A bright U-shaped band is wanted round the rear deck of a small red quadcopter, purely for looks, 300,000 a year. With x and y from the body's centre and y toward the tail, it sits on a flat ledge whose outer edge runs through (±11.4, 5), (±13.2, 9.6), (±14.6, 14.6), (±12.8, 33.6) and (±9.8, 36.5), while the raised body inside it, at least 1.3 mm above the ledge and 1.4 mm at the deck, runs through (±10.9, 5), (±9.7, 14.5), (±11.3, 18.4), (±10, 30.2) and (±7, 32.5). Between (±11.4, 5) and (±13.2, 9.6) the body also rises outside the ledge, by about 1 mm at the first point and 0.3 mm at the second. The ledge is 1 mm thick with 1.2 mm holes at (±12.3, 12.6) and (±11.4, 30.6), and a battery tab needs a gap 9.7 mm wide from y = 33.9 rearward.

The band carries no load, but it must look like metal beside a red body. A separate ABS moulding can be sprayed silver on its own, with no masking of the body.

Its underside is flat, which gives a plain parting line. The outer edge rises 0.7 mm and then slopes inward to 1.4 mm, which brings the top level with the deck. A 0.06 mm gap is left along the deck.

Four 1.1 mm pegs, 1 mm long, place it in the 1.2 mm holes while the glue sets. The battery tab's gap leaves only a bridge about 1.1 mm wide and 1.4 mm high at the tail. That keeps the band in one piece, but it has to be handled gently until it is glued down.

The part in CadQuery (millimetres):

```python
"""Tail trim. x and y are the brief's; z is the height over the floor that the quadcopter stands on, so the ledge lies at z = 22."""

import math
import cadquery as cq

WALL = 1
PLAY = 0.1
TRIM_SEAT = 22
BODY_PLAN = [(10.2, -37.3), (14.8, -30.5), (15.4, -8.4), (13, -4.5), (13.7, 9.5), (15.1, 14.5), (13.2, 33.8), (10, 36.9)]
BODY_BOWS = [0.7, 0.3, 0.15, 0, -0.25, 0.15, 0.4, 0.8, 0.6]
CANOPY_FOOT = [(12.1, -4.2), (10.4, 9), (9.7, 14.5), (8.4, 26.7), (6.4, 28.5)]  # behind the chest, where it stands on the deck
FOOT_BOWS = [0, 0, 0, 0, 0.5, 0]
DECK_PLAN = [(9.2, 14.6), (11.3, 18.4), (10, 30.2), (7, 32.5)]
DECK_BOWS = [0, 0.4, 0.1, 0.8, 0.25]
SHOULDER_PLAN = [(12.6, -4.4), (13.2, 9.6), (14.6, 14.6), (12.8, 33.6), (9.8, 36.5)]  # behind the chest
CHEST = 3  # so many corners of BODY_PLAN, from the nose, belong to the chest, the body's front part
TRIM_TIP, TRIM_HIP, TRIM_EDGE, TRIM_TOP = (10.9, 5), (14.6, 14), 0.7, 1.4
TRIM_PEGS, TRIM_PEG_D = [(12.3, 12.6), (11.4, 30.6)], 1.2
TAB_W = 9.2
TAB_Y = (34.1, 37.8)
NOTCH_Y = TAB_Y[0] - 0.2


def level(z):
    return cq.Workplane("XY", origin=(0, 0, z))


def ring(points, bows, z, inset=0):
    """A closed outline at height z, counter-clockwise; the edge that arrives at each point bows out by its number."""
    corners = [cq.Vector(*p) for p in points]
    chords = [b - a for a, b in zip(corners[-1:] + corners, corners)]
    normals = [math.atan2(-c.x, c.y) for c in chords]
    turns = [2 * math.atan(2 * bow / c.Length) for bow, c in zip(bows, chords)]
    moved = []
    for k, corner in enumerate(corners):
        after = (k + 1) % len(corners)
        a, b = [cq.Vector(math.cos(t), math.sin(t)) for t in (normals[k] + turns[k], normals[after] - turns[after])]
        moved.append(corner - (a + b) * (inset / (1 + a.dot(b))))
    outline = level(z).moveTo(moved[-1].x, moved[-1].y)
    for k, bow in enumerate(bows):
        end = (moved[k].x, moved[k].y)
        if bow:
            outline = outline.sagittaArc(end, -bow * (moved[k] - moved[k - 1]).Length / chords[k].Length)
        else:
            outline = outline.lineTo(*end)
    return outline.close()


def both_sides(half):
    return [*half, *[(-x, y) for x, y in reversed(half)]]


def plan(half, bows, z, inset=0):
    """The symmetric outline of a half outline."""
    return ring(both_sides(half), [*bows, *bows[-2:0:-1]], z, inset)


def trim_area(grow, z, height):
    """The U round deck and canopy that the trim covers, grown toward them."""
    (x0, y0), (x1, y1) = TRIM_TIP, TRIM_HIP
    return (
        level(z)
        .polyline(both_sides([(x0 + 0.5, y0 - grow), (x1 + 2 + grow, y1 + 4 - grow), (20, 45)]))
        .close()
        .extrude(height)
        .cut(plan(DECK_PLAN, DECK_BOWS, z, grow).extrude(height))
        .cut(plan(CANOPY_FOOT, FOOT_BOWS, z, grow - 0.1).extrude(height))
    )


def tail_notch(z, height):
    """Where the battery's thumb tab shows."""
    return cq.Workplane("XY", origin=(0, NOTCH_Y, z)).box(
        TAB_W + 0.5, 45 - NOTCH_Y, height, centered=(True, False, False)
    )


edge = BODY_PLAN[:CHEST] + SHOULDER_PLAN
sections = [
    plan(edge, BODY_BOWS, TRIM_SEAT, 0.1).val(),
    plan(edge, BODY_BOWS, TRIM_SEAT + TRIM_EDGE, 0.2).val(),
    plan(edge, BODY_BOWS, TRIM_SEAT + TRIM_TOP, 1.7).val(),
]
pegs = (
    level(TRIM_SEAT)
    .pushPoints(both_sides(TRIM_PEGS))
    .circle((TRIM_PEG_D - PLAY) / 2)
    .extrude(-WALL)
)
trim = (
    cq.Workplane(obj=cq.Solid.makeLoft(sections, True))
    .intersect(trim_area(-0.06, TRIM_SEAT, TRIM_TOP + 1))
    .cut(tail_notch(TRIM_SEAT, TRIM_TOP + 1))
    .union(pegs)
)

result = trim
```
